This is the face that a probe card turns to the wafer; it guides 1,200 live tips and sets their common height. Its neighbour is a 60 mm square Kovar spacer (5 ppm/K), from whose centre the tips stand at 0.5 mm pitch in two fields of 20 x 30 at (±10.3,0), each with a 0.36 x 0.15 mm blade and a shoulder, 0.48 mm wide in all, that presses towards the wafer with 1.1 gf. The spacer offers M1.6 threads at (0,±13.4), (±9.2,±14.7), (±16.5,±23.1), (±21.4,±9.8) and (±23.1,±16.5), and 1 mm dowels standing 0.6 mm proud at (±21.4,0); 2.4 mm screw heads on a ±26.5 mm square (corners and mid-sides), cover threads at (±6.6,±26.5), locating dowels sunk 0.3 mm below the spacer's face at (26.5,8.3) and (-26.5,-8.3), 1 mm sight lines at (±18.2,±18.2) and 1 mm jig holes at (0,±21.1), (±13.2,±26.5), (±26.5,12.8) and (±26.5,-13.6) must stay reachable. Nothing may stand above the wafer face, at 20 to 85 °C; 100 a year.

Nothing may rise above the wafer face, so the plate must be thick enough to sink its own screw heads. At 1.2 mm, a seat 0.6 mm deep hides a 0.55 mm head and leaves 0.6 mm of ceramic under it.

The material is a machinable ceramic that grows like the spacer and insulates the tips. It is milled and drilled, with no threads or press fits.

At each field a 12.5 x 17.5 mm hollow on the spacer side thins the plate to 0.6 mm, which keeps the 0.4 mm guide holes short. A blade is 0.39 mm across its corners and slides through; the 0.48 mm shoulder stops on the hollow's floor, which sets the tip's height. The 600 shoulders press on each floor with about 6.5 N. The price of 0.4 mm holes at this pitch is walls of only 0.1 mm between them.

Eighteen screws hold the plate, many of them close round the fields. Holes of 3 mm pass the spacer's screw heads.

The part in FreeCAD (millimetres):

```python
"""Lower guide plate, drawn wafer face up, with its spacer side at z = 0. "Lower" is the wafer side, as in use."""

import FreeCAD as App
import Part
from FreeCAD import Vector


def mirrored(*points):
    """The points and their images in both centre lines."""
    return sorted({(i * x, j * y) for x, y in points for i in (1, -1) for j in (1, -1)})


PITCH, COLUMNS, ROWS = 0.5, 20, 30
SITES = mirrored((10.3, 0))
TIPS = [(x + (i - (COLUMNS - 1) / 2) * PITCH, y + (j - (ROWS - 1) / 2) * PITCH)
        for x, y in SITES for i in range(COLUMNS) for j in range(ROWS)]
GUIDE_D = 0.4
HEAD = 60
HEAD_R = 1.5
PLATE_T = 1.2
WEB, CHAMBER = 0.6, (12.5, 17.5, 2.2)
SMALL_CLEAR = 1.8
PLATE_SCREWS = mirrored((0, 13.4), (9.2, 14.7), (16.5, 23.1), (21.4, 9.8), (23.1, 16.5))
PLATE_SEAT_D = 3.3
PLATE_SEAT_H = 0.6
RIM = 26.5
HEAD_SCREWS = mirrored((RIM, RIM), (RIM, 0), (0, RIM))
HEAD_SEAT_D = 3
COVER_HOLES = mirrored((6.6, RIM))  # clearance over the spacer's cover threads
SIGHT_HOLES = mirrored((18.2, 18.2))  # for the sight lines through the spacer
LOADING_HOLES = mirrored((0, 21.1))  # for two long pins that lead the guide plate behind the spacer on to the probes' back ends
JIG_D, JIG_HOLES = 1, SIGHT_HOLES + LOADING_HOLES + mirrored((13.2, RIM)) + [(x, y) for x in (-RIM, RIM) for y in (12.8, -13.6)]
INDEX_D, INDEX_HOLE = 0.7, (-28.5, 6)
PLATE_PIN_D = 1
PLATE_PINS = mirrored((21.4, 0))
HEAD_PINS = [(RIM, 8.3), (-RIM, -8.3)]
LOWER_HOLES = [(HEAD_SEAT_D, HEAD_SCREWS), (SMALL_CLEAR, COVER_HOLES + HEAD_PINS), (JIG_D, JIG_HOLES), (INDEX_D, [INDEX_HOLE])]
SLIP = 0.03


def rounded_block(length, width, radius, height, centre):
    """A block with rounded upright edges, on the centre of its base."""
    block = Part.makeBox(length, width, height, centre - Vector(length / 2, width / 2, 0))
    upright = [e for e in block.Edges if e.BoundBox.ZLength > height / 2]
    return block.makeFillet(radius, upright)


def drilled(blank, holes):
    """The blank with through holes, given as (diameter, places)."""
    return blank.cut([Part.makeCylinder(d / 2, PLATE_T + 2, Vector(x, y, -1))
                      for d, places in holes for x, y in places])


def make_lower_guide_plate():
    plate = rounded_block(HEAD, HEAD, HEAD_R, PLATE_T, Vector(0, 0, 0))
    chambers = [rounded_block(*CHAMBER, PLATE_T, Vector(x, y, 0)) for x, y in SITES]
    seats = [Part.makeCylinder(PLATE_SEAT_D / 2, PLATE_SEAT_H, Vector(x, y, PLATE_T - PLATE_SEAT_H))
             for x, y in PLATE_SCREWS]
    plate = plate.cut(chambers + seats)
    webs = Part.makeCompound([rounded_block(*CHAMBER, WEB, Vector(x, y, PLATE_T - WEB)) for x, y in SITES])
    rim = drilled(plate, LOWER_HOLES + [(SMALL_CLEAR, PLATE_SCREWS), (PLATE_PIN_D + SLIP, PLATE_PINS)])
    fields = drilled(webs, [(GUIDE_D, TIPS)])
    return rim.fuse(fields)  # one solid, in which each probe field is a face of its own


result = make_lower_guide_plate()
Part.show(result)
```
